We need the strip under each wall of a crawler's track frame, to which the bottom rollers are bolted. Measure across from the track's middle plane and along from the front end of the wall's foot.

The wall is 10 mm thick, with its inner face at 115 mm, and its foot is 2,750 mm long. Eight rollers sit at 370 mm and every 325 mm after that. Each has a foot 116 mm long and 20 mm thick, held from below by two M14 × 35 bolts at 99 mm across, 42 mm before and behind the roller's axis. The rollers' flanges and covers reach up past the strip's underside as far out as 79.5 mm.

On a hump one roller presses up with 27 kN on this side. It lives in mud and stones. 400 a year.

The roller pushes up at 99 mm, 16 mm inside the wall, so the strip works as a short cantilever. 27 kN × 16 mm is 432 Nm, spread over the foot's 116 mm. A 15 mm plate bears 99 MPa there; 10 mm would bear 223 MPa. The 35 mm bolts pass the 20 mm foot and fill all 15 mm of thread.

It is laser cut from S355, which welds well, 2,750 mm long and 59 mm wide. The inner edge lies at 81 mm, 1.5 mm clear of the rollers' covers. The outer edge lies at 140 mm and leaves a 15 mm ledge outside the wall for a fillet weld.

The sixteen M14 holes are drilled and tapped after welding, because a long weld along one strip pulls it out of line and the roller feet need true positions.

The part in build123d (millimetres):

```python
"""Sole plate.

X runs to the rear, from a zero 35 mm behind the front end of the wall's foot; Y runs outward from the track's middle plane.
"""

from build123d import *

ENDS = (-1, 1)  # of a symmetric thing
FIRST_ROLLER_Y, ROLLER_PITCH, ROLLERS = 335, 325, 8
ROLLER_YS = [FIRST_ROLLER_Y + k * ROLLER_PITCH for k in range(ROLLERS)]
SOLE_T = 15
SOLE_IN = 81
SOLE_OUT = 140
SOLE_FRONT = -35
BULKHEAD_Y = 2715
ROLLER_BOLT_U = 99
ROLLER_BOLT_Y = 42
SOLE_HOLES = [(y + e * ROLLER_BOLT_Y, ROLLER_BOLT_U) for y in ROLLER_YS for e in ENDS]

with BuildPart() as sole:
    with BuildSketch():
        with Locations((SOLE_FRONT, SOLE_IN)):
            Rectangle(BULKHEAD_Y - SOLE_FRONT, SOLE_OUT - SOLE_IN, align=Align.MIN)
    extrude(amount=SOLE_T)
    with Locations(SOLE_HOLES):
        Hole(7)  # M14

result = sole.part
```
